One hand crank serves both shafts of a sausage stuffer, and users move it from one to the other many times a day. Distances are from the shafts' ends, which lie in one plane; "out" is away from the machine.

- Shafts: parallel, 42 mm apart, 14 mm round, with an 11 mm square on the last 33 mm.
- Nuts on the machine's side reach to 15 mm inside that plane, within the crank's sweep.
- Stuffing takes 19 N m, with no more than 120 N on the hand.
- A strong user pushes with 200 N.
- The grip turns on a bought shoulder screw with an M10 thread, 13 mm long.
- It slides on and off by hand, without a catch.
- Hands are wet and greasy, and it is washed often.
- 2,000 a year.

19 N m at 120 N needs at least 158 mm of radius. I take 190 mm, which brings the hand down to 100 N.

The second shaft shapes the arm. It ends 42 mm away, in the path of a straight arm from the hub. So the arm leans out as it leaves the hub, passes the other shaft's end with about 13 mm to spare, and bends back in to keep the grip close to the machine. The arm still clears the nuts by 13 mm.

Such a curve suits investment casting, in 304 for the washing. The section is an ellipse, deepest in the direction of the push: 19.5 x 10 mm at the hub, falling to 13 x 10 at the eye. At the hub, 200 N bends it at about 95 MPa, under half the yield.

The socket is broached 11.2 mm square and 21 mm deep, so it slides on easily. Its pilot hole goes 4 mm deeper, as room for chips. The eye is 17 mm long and tapped M10.

The model, in FreeCAD:

```python
"""Crank."""

import math

import FreeCAD as App
import Part
from FreeCAD import Vector

SHAFT_END = 131
HUB_D, HUB_L, HUB_X = 22, 32, 110
SOCKET, SOCKET_L, PILOT_D, PILOT_L = 11.2, SHAFT_END - HUB_X, 11.5, 25
ARM_W = 10
CRANK_R = 190
ARM_DEPTHS = (19.5, 13)  # at the hub and at the eye
ARM_ROOT, ARM_KNEE, ARM_SHIN = Vector(12, 0, 0), Vector(52, 0, -45), Vector(24, 0, -102)
KNEE_R, SHIN_R = 18, 150
EYE_D, EYE_L = 20, 17

X = Vector(1, 0, 0)


def bend(before, corner, after, radius):
    """The start, middle and end of the arc that rounds a corner of the arm's path."""
    d_in, d_out = (corner - before).normalize(), (after - corner).normalize()
    half = d_in.getAngle(d_out) / 2
    setback = radius * math.tan(half)
    inward = (d_out - d_in).normalize()
    middle = corner + inward * (radius / math.cos(half) - radius)
    return corner - d_in * setback, middle, corner + d_out * setback


def circles(shape, radius):
    """The circular edges of that radius."""
    return [
        e
        for e in shape.Edges
        if isinstance(e.Curve, Part.Circle) and abs(e.Curve.Radius - radius) < 0.01
    ]


def edges_within(shape, box):
    """The edges that have their centre in the box."""
    return [e for e in shape.Edges if box.isInside(e.CenterOfMass)]


def crank_casting():
    """The origin is on the shaft's axis, at the hub's mouth."""
    eye = Vector(ARM_SHIN.x, 0, -CRANK_R)
    hub = Part.makeCylinder(HUB_D / 2, HUB_L, Vector(0, 0, 0), X)
    hub = hub.makeFillet(2, circles(hub, HUB_D / 2))

    knee_start, knee_middle, knee_end = bend(ARM_ROOT, ARM_KNEE, ARM_SHIN, KNEE_R)
    shin_start, shin_middle, shin_end = bend(ARM_KNEE, ARM_SHIN, eye, SHIN_R)
    path = Part.Wire(
        [
            Part.LineSegment(ARM_ROOT, knee_start).toShape(),
            Part.Arc(knee_start, knee_middle, knee_end).toShape(),
            Part.LineSegment(knee_end, shin_start).toShape(),
            Part.Arc(shin_start, shin_middle, shin_end).toShape(),
            Part.LineSegment(shin_end, eye).toShape(),
        ]
    )
    sections = []
    for end, along, depth in (
        (ARM_ROOT, ARM_KNEE - ARM_ROOT, ARM_DEPTHS[0]),
        (eye, eye - ARM_SHIN, ARM_DEPTHS[1]),
    ):
        across = along.cross(Vector(0, 1, 0)).normalize()
        ellipse = Part.Ellipse(end + Vector(0, depth / 2, 0), end + across * (ARM_W / 2), end)
        sections.append(Part.Wire([ellipse.toShape()]))
    arm = path.makePipeShell(sections, True, False)

    # the seam between hub and arm
    crank = hub.fuse(arm)
    seam_box = App.BoundBox(0, -HUB_D / 2, -HUB_D / 2, HUB_L, HUB_D / 2, -1)
    crank = crank.makeFillet(2, edges_within(crank, seam_box))

    # drawn towards -X, which puts the cylinder's own seam line at the bottom, clear of the arm
    boss = Part.makeCylinder(EYE_D / 2, EYE_L, eye + X * (EYE_L / 2), -X)
    # the seam between arm and eye
    crank = crank.fuse(boss)
    seam_box = App.BoundBox(
        eye.x - EYE_L / 2,
        -EYE_D / 2,
        -CRANK_R + 1,
        eye.x + EYE_L / 2,
        EYE_D / 2,
        -CRANK_R + EYE_D / 2,
    )
    crank = crank.makeFillet(2, edges_within(crank, seam_box))
    return crank.makeChamfer(1, circles(crank, EYE_D / 2))


socket = Part.makeBox(SOCKET_L, SOCKET, SOCKET, Vector(0, -SOCKET / 2, -SOCKET / 2))
pilot = Part.makeCylinder(PILOT_D / 2, PILOT_L, Vector(0, 0, 0), X)
eye_hole = Part.makeCylinder(
    10 / 2,  # M10
    ARM_SHIN.x + EYE_L,
    Vector(0, 0, -CRANK_R),
    X,
)

result = crank_casting().cut(socket).cut(pilot).cut(eye_hole)
Part.show(result)
```
